Dealers will take this cover off for every repair to a desk robot's head. It closes the back. Datum: the head's tilt axis, y back, z up, x across; mm.

The head's middle shell ends at y = 27 in a rounded outline, about 118 wide, from z = −27 to 96. Its rim has a rebate 2 deep behind a 1 mm skin. At top centre the rebate is filled for 14 mm, and a moulding mark there may stand about half a millimetre proud. Four bosses for 2.9 mm screws end at y = 24: (±34, 79) and (±35, −14.5).

Inside, a motor and its pinion swing within 38 of the axis, always above z = −8 and between x = −9 and 27. Outside, the head tips back 20°, and the robot's body then lies 37 below the axis. The cap is in full view, carries no load beyond knocks, and must not show a step at the seam. Quantity: 3,000 a year.

With no load but knocks, looks and repeated opening decide the design. The cap is an ABS moulding with 2.2 mm walls, taken from a polished cavity, so it needs no paint.

It continues the shell's outline and domes back to y = 45. That clears the swinging motor. With the head 20° back, its lowest point is about 35 mm below the axis, short of the body at 37.

A lip 1.8 mm long slides into the shell's rebate with 0.1 mm play and keeps the two skins level. At the top centre the lip is cut away for the filled rebate, and a pocket 0.7 mm deep takes the moulding mark, so the seam still closes.

Four screws sit at the bottom of 6 mm wells, which reach forward to the shell's bosses. Short screws then do, and the heads are out of sight from most sides. All of this draws along y, so the tool needs no slides.

The model, in build123d:

```python
"""Rear cap."""

import math
from build123d import *

WALL = 2.2
DRAFT = 0.6
GATE_PAD, GATE_POCKET = 14, 0.7     # the width over which a shell's rebate is filled for its gate; the depth of the mate's pocket for the vestige
LAP, LAP_SKIN, PLAY = 2, 1, 0.1     # lap joints between the shells: depth, outer skin, play
SMALL, LARGE = 2.2, 2.9             # thread-forming screws for boards and for structure
CLEAR = {SMALL: 2.4, LARGE: 3.2}
WELL_D = 6
REAR_Y = 27
BACK_Y = 45
SEAM = [(0, 96.5), (21.5, 95), (44, 89.5), (55, 74.5), (59, 45), (60, 11), (56, -16), (46, -25.5), (22, -26.5), (0, -27)]
SHELL_SCREWS = [(s * x, z) for s in (1, -1) for x, z in ((34, 79), (35, -14.5))]
REAR_BOSS_Y = 24
SINK = (Align.CENTER, Align.CENTER, Align.MAX)
STAND = (Align.CENTER, Align.CENTER, Align.MIN)
CUT = Mode.SUBTRACT


def spline(points, per, closed):
    """Points on the cubic B-spline with these control points, `per` to a span."""
    p = [Vector(q) for q in points]
    p = [p[-1], *p, *p[:2]] if closed else [2 * p[0] - p[1], *p, 2 * p[-1] - p[-2]]
    at = lambda i, t: (p[i] * (1 - t) ** 3 + p[i + 1] * (3 * t**3 - 6 * t * t + 4) + p[i + 2] * (3 * t + 3 * t * t - 3 * t**3 + 1) + p[i + 3] * t**3) / 6
    return [at(i, k / per) for i in range(len(p) - 3) for k in range(per)] + ([] if closed else [p[-2]])


def ring(half, y=None):
    """A closed outline, symmetric about x = 0, from the control points of its half."""
    half = [(p[0], y, p[1]) if y is not None else p for p in half]
    return spline([*half, *((-x, y, z) for x, y, z in half[-2:0:-1])], 3, True)


def inset(points, d, **level):
    """A flat ring drawn in by d, and moved to the level y= or z=."""
    (name, value), middle, out = *level.items(), sum(points, Vector()) / len(points), []
    axis = Vector(0, 1, 0) if name == "y" else Vector(0, 0, 1)
    for before, p, after in zip([points[-1], *points], points, [*points[1:], points[0]]):
        n = (after - before).cross(axis).normalized()
        q = p + n * math.copysign(1, n.dot(middle - p)) * d
        out.append(q + axis * (value - q.dot(axis)))
    return out


def wire(points):
    return Wire([Edge.make_spline(points, periodic=True, parameters=list(range(len(points) + 1)))])


def skin(*steps):
    """A solid through rings, closed flat at both ends. A step is one ring, reached straight, or a list of rings that is lofted smoothly."""
    runs = [[wire(r) for r in (step if isinstance(step[0], list) else [step])] for step in steps]
    faces = [Face(runs[0][0]), Face(runs[-1][-1])]
    for run in (run for run in runs if len(run) > 1):
        faces += Shell.make_loft(run).faces()
    for a, b in ((a[-1], b[0]) for a, b in zip(runs, runs[1:])):
        if min(Compound([a, b]).bounding_box().size) < 1e-4:
            faces.append(Face(max(a, b, key=lambda w: w.length), [min(a, b, key=lambda w: w.length)]))
        elif (a @ 0 - b @ 0).length > 1e-6:
            faces += Shell.make_loft([a, b], ruled=True).faces()
    return Solid(Shell(faces))


def slope(length, angle=DRAFT):
    return abs(length) * math.tan(math.radians(angle))


def seam(y, depth=0.0):
    """The head's outline at its two seams, drawn in by depth."""
    return inset(ring(SEAM, y), depth, y=y)


def dome(start, end, first, second, depth=0.0, short=0.0, count=12):
    """Rings on Bezier arcs from one ring to another, `depth` under the surface and ending `short` of it (one length, or one for each arc).
    first, second: where the handles lie, as shares of the way (across, along y)."""
    handle = lambda a, b, h: a + Vector((b - a).X * h[0], (b - a).Y * h[1], (b - a).Z * h[0])
    arcs = [(a, handle(a, b, first), handle(a, b, second), b) for a, b in zip(start, end)]
    at = lambda c, t: c[0] * (1 - t) ** 3 + c[1] * (3 * t * (1 - t) ** 2) + c[2] * (3 * t * t * (1 - t)) + c[3] * t**3
    rings = []
    for k in range(count + 1):
        points = []
        for before, c, after, less in zip([arcs[-1], *arcs], arcs, [*arcs[1:], arcs[0]], short if isinstance(short, list) else [short] * len(arcs)):
            t = k / count * (1 - less / (3 * (c[3] - c[2]).length))
            n = (at(after, t) - at(before, t)).cross(at(c, t + 1e-3) - at(c, t - 1e-3)).normalized()
            points.append(at(c, t) + n * math.copysign(1, n.dot(Vector(0, 0, 30) - at(c, t))) * depth)
        rings.append(points)
    return rings


def back_of_head(depth=0.0):
    crown = [Vector(p.X * 0.25, BACK_Y, 35 + (p.Z - 35) * 0.25) for p in ring(SEAM, BACK_Y)]
    rings = dome(ring(SEAM, REAR_Y), crown, (0.012, 0.48), (0.22, 0.995), depth, count=16)
    return [seam(REAR_Y, depth), *rings[1:-1], inset(rings[-1], 0, y=BACK_Y - depth)]


def tongue(y, way):
    """The rings of a cap's lip, from the inside round to the seam."""
    tip = y + way * (LAP - 2 * PLAY)
    return seam(tip, WALL - 0.03), seam(tip, LAP_SKIN + PLAY + 0.03), seam(y, LAP_SKIN + PLAY)


def across(y, way=1):
    """A plane at y with coordinates (x, z), whose features grow toward way * y."""
    return Plane((0, y, 0), x_dir=(1, 0, 0), z_dir=(0, -1, 0)), -way


def studs(on, spots, d, length, mode=Mode.ADD, draft=DRAFT):
    """Drafted round bosses or pockets; d at the far end."""
    plane, way = on
    root = d + 2 * slope(length, draft)
    with Locations(plane):
        with Locations(*spots):
            Cone(*((root / 2, d / 2) if way > 0 else (d / 2, root / 2)), length, align=STAND if way > 0 else SINK, mode=mode)


def holes(on, spots, d, depth, mode=CUT):
    plane, way = on
    with Locations(plane):
        with Locations(*spots):
            Cylinder(d / 2, depth, align=STAND if way > 0 else SINK, mode=mode)


def ribs(on, boxes, height, mode=Mode.ADD, draft=DRAFT):
    """Drafted blocks; each is (u0, u1, v0, v1) at the far end."""
    plane, way = on
    blocks, s = [], slope(height, draft)
    for u0, u1, v0, v1 in boxes:
        (u0, u1), (v0, v1) = sorted((u0, u1)), sorted((v0, v1))
        frame = lambda g, w: Wire.make_polygon([plane.from_local_coords((u, v, w)) for u, v in ((u0 - g, v0 - g), (u1 + g, v0 - g), (u1 + g, v1 + g), (u0 - g, v1 + g))])
        blocks.append(Solid.make_loft([frame(s, 0), frame(0, way * height)], ruled=True))
    for block in blocks:
        add(block, mode=mode)


def slab(x0, x1, y0, y1, z0, z1):
    return Solid.make_box(abs(x1 - x0), abs(y1 - y0), abs(z1 - z0), Plane((min(x0, x1), min(y0, y1), min(z0, z1))))


HEAD_GATE_Z = max(p.Z for p in seam(REAR_Y, LAP_SKIN + 0.2))  # the outer edge of the middle shell's gate, behind the seam's skin


def cap_gate_pocket(mode=CUT):  # takes the vestige of the middle shell's gate, behind the seam's skin
    ribs(across(REAR_Y - 1), [(1.5 - GATE_PAD / 2, GATE_PAD / 2 - 1.5, HEAD_GATE_Z - 3, HEAD_GATE_Z + PLAY)], GATE_POCKET + 1, mode)


with BuildPart() as wells:
    studs(across(BACK_Y, -1), SHELL_SCREWS, WELL_D + 2.8, BACK_Y - REAR_BOSS_Y)
    add(skin(seam(REAR_BOSS_Y - 1, WALL / 2), back_of_head(WALL / 2)), mode=Mode.INTERSECT)
with BuildPart() as cap:
    add(skin(back_of_head(WALL)[::-1], *tongue(REAR_Y, -1), back_of_head()))
    add(wells.part)
    add(slab(-GATE_PAD / 2 - 0.8, GATE_PAD / 2 + 0.8, REAR_Y - LAP, REAR_Y, HEAD_GATE_Z - 3, HEAD_GATE_Z + 3), mode=CUT)  # the lip gives way to the middle shell's gate
    cap_gate_pocket()
    studs(across(BACK_Y + 1, -1), SHELL_SCREWS, WELL_D, BACK_Y - REAR_BOSS_Y - 1, CUT)
    holes(across(REAR_BOSS_Y), SHELL_SCREWS, CLEAR[LARGE], 3)

result = cap.part
```
